The operator of a dosing machine starts and stops cycles from a small control plate on the leaning front of a sheet-metal housing.

- Datum: the middle of the housing's opening, x to the right, y up the slope.
- The opening is 68 x 138 mm with 4 mm corners. M3 nuts sit behind the sheet at x ±37, y ±78.
- The housing's face is 96 mm wide.
- Fit four push buttons with 16 mm threads, heads 22 wide and 26 high, and ring nuts 22 mm across corners. They reach 34 mm behind the plate's front.
- Leave room for two more buttons later, closed until then by 16 mm plugs.
- A gloved finger must hit one button only; it pushes with up to 50 N.
- The buttons must come out with the plate for wiring.
- 120 a year.

A flat plate is all this needs, laser-cut from 1.5 mm DC01 and painted. It measures 88 x 172 mm, so it covers the opening by 10 mm at the sides and 17 mm at the ends. That holds the four 3.4 mm screw holes and stays inside the 96 mm face.

Six 16.4 mm holes stand in two columns at x ±20. The buttons are at y 44 and 1, the spare places at y −46. Between button heads 18 mm stays free sideways and 17 mm upward, enough for a gloved finger.

The ring nuts reach 31 mm from the middle sideways and 57 mm along the slope. The opening's half sizes are 34 and 69 mm, so the plate lifts out with everything wired to it.

The spare holes are cut from the start, because drilling later would break the paint beside live wiring. Corners are rounded to 2 mm.

CAD program (FreeCAD, mm):

```python
"""Left button panel."""

import FreeCAD as App
import Part
from FreeCAD import Vector

CLEAR = {3: 3.4, 4: 4.5, 5: 5.5, 6: 6.6, 8: 9}
COVER = 1.5
BUTTON_PANEL = (88, 172)
BUTTON_PANEL_HOLES = [(x, y) for x in (-37, 37) for y in (-78, 78)]
SQUARE_BUTTONS = [(x, y) for x in (-20, 20) for y in (44, 1)]
BLANKS = [(-20, -46), (20, -46)]


def holes(shape, spots, d, depth):
    return shape.cut([Part.makeCylinder(d / 2, depth, Vector(x, y, 0)) for x, y in spots])


def slab(w, h, z0, z1, r):
    """A rectangle with rounded corners, from z0 to z1."""
    box = Part.makeBox(w, h, z1 - z0, Vector(-w / 2, -h / 2, z0))
    corners = [e for e in box.Edges if e.BoundBox.ZLength > (z1 - z0) / 2]
    return box.makeFillet(r, corners)


def button_panel():
    panel = slab(*BUTTON_PANEL, 0, COVER, 2)
    return holes(panel, BUTTON_PANEL_HOLES, CLEAR[3], COVER)


part = button_panel()
part = holes(part, SQUARE_BUTTONS + BLANKS, 16.4, COVER)

result = part
Part.show(result)
```
